The front of a small robot car carries an ultrasonic sensor between two decks. This part holds the sensor upright there.

Datum: the point midway between the sensor's two cans; x across, y up.
- Lower deck's top at y = −27.7; upper deck's underside at y = 12.3. Both decks are 3 mm thick and have slots of 10.2 x 3.2 mm at x = ±23.5.
- Cans: 16 mm across at x = ±13, pointing forward through the part.
- Sensor board: 45 x 20 mm, flat against the rear, with 2.2 mm holes at (±21, ±8).
- On the board's front: a crystal, 10 x 3.6 mm and 3.2 mm high, at (0, 8), and a 10 mm row of solder tails at y = −8.6.
- Load: light knocks and the pull of a plug.
- It should go in without screws of its own.
- 2,000 a year.

Everything here lies in one plane, so a laser-cut plate does the job; 3 mm extruded acrylic, gauged to within 0.1 mm, fits the 3.2 mm slots and costs no tooling at 2,000 a year. Cast sheet won't do: it can be thicker than the slots are wide.

The body is 39.8 mm high in a 40 mm gap. It cannot hold the decks apart, yet has only 0.2 mm to rattle. Four tabs, 10 mm wide with chamfered corners, fill the decks' thickness. Closing the decks traps the plate.

The cans pass through 16.4 mm holes. The crystal is higher than the plate is thick, so a notch 12 mm wide is cut from the top edge, past the crystal. An 11 x 3 mm slot clears the solder tails and lets the board lie flat. Another 3 mm slot joins the can holes. Four 2.2 mm holes take M2 screws. At 59 mm wide, the plate leaves 1 mm of shoulder outside each tab.

The part in CadQuery (millimetres):

```python
"""Sonar plate. Origin midway between the cans."""

import cadquery as cq

T = 3
PLAY = 0.2  # under the upper deck, and all round each can
LEAD_IN = 0.5  # chamfer on a tab's corners
M2_HOLE = 2.2
CORNER = 2
DECK_GAP = 40
SONAR_PLATE_W = 59
SONAR_TAB, SONAR_TAB_X = 10, 23.5
CAN_D = 16
CAN_X = 13
CAN_DROP = 12.3
SONAR_HOLES = [(x, y) for x in (-21, 21) for y in (-8, 8)]


top, bottom = CAN_DROP - PLAY, CAN_DROP - DECK_GAP

# each strip runs the full height and ends in a tab above and below
tabs = (
    cq.Workplane("XY")
    .pushPoints([(x, CAN_DROP - DECK_GAP / 2) for x in (SONAR_TAB_X, -SONAR_TAB_X)])
    .rect(SONAR_TAB, DECK_GAP + 2 * T)
    .extrude(T)
    .edges("|Z")
    .chamfer(LEAD_IN)
)

# notch for the crystal
notch = (
    cq.Workplane("XY")
    .moveTo(0, top)
    .rect(12, 12.6)
    .extrude(T)
    .edges("|Z")
    .fillet(CORNER)
)

plate = (
    cq.Workplane("XY")
    .moveTo(0, (top + bottom) / 2)
    .rect(SONAR_PLATE_W, top - bottom)
    .extrude(T)
    .union(tabs)
    .pushPoints([(CAN_X, 0), (-CAN_X, 0)])
    .circle(CAN_D / 2 + PLAY)
    .cutBlind(T)
    .pushPoints(SONAR_HOLES)
    .circle(M2_HOLE / 2)
    .cutBlind(T)
    .cut(notch)
    .pushPoints([(0, -2.8)])
    .rect(2 * CAN_X, T)
    .cutBlind(T)
    .pushPoints([(0, -8.8)])  # slot for the header's tails
    .slot2D(11, T)
    .cutBlind(T)
)

result = plate
```
